A circlip keeps the shaft of a small gimbal motor in its front bearing. Between the two goes a part that turns with the shaft. Heights are above the bearing's outer face.

- Shaft: 2.99 mm across.
- Bearing: inner ring 3.0 to 4.3 mm in diameter, turning. The fixed outer ring's face starts at 3.6 mm radius.
- Circlip: 0.4 mm thick, with its outer side at 0.7 mm. Its ears sweep out to 3.59 mm radius and must not touch the fixed ring.
- Axial load: up to 15 N, from spring, camera and rotor together.
- Open to dry air and visible, next to a blackened circlip.
- Quantity: 20,000 a year.

Without a spacer the circlip's ears would sweep level with the fixed ring's face, 0.01 mm inside its edge. The washer fills the 0.3 mm between bearing and clip and lifts the ears clear by that much.

Its outside is 4.2 mm, just within the 4.3 mm inner ring, so it touches nothing that stands still. The 3.1 mm bore drops over the shaft with 0.055 mm a side. That leaves a face of 6.3 mm², and 15 N on it is 2.4 MPa, so plain DC01 strip is strong enough.

It is stamped and tumbled, because a burr would tilt it on the ring. Blackening matches the circlip and gives light protection in dry air.

CAD program (CadQuery, mm):

```python
"""Thrust washer."""

import cadquery as cq

WASHER_D, WASHER_BORE, WASHER_T = 4.2, 3.1, 0.3

washer = (
    cq.Workplane("XY")
    .circle(WASHER_D / 2)
    .circle(WASHER_BORE / 2)
    .extrude(WASHER_T)
)

result = washer
```
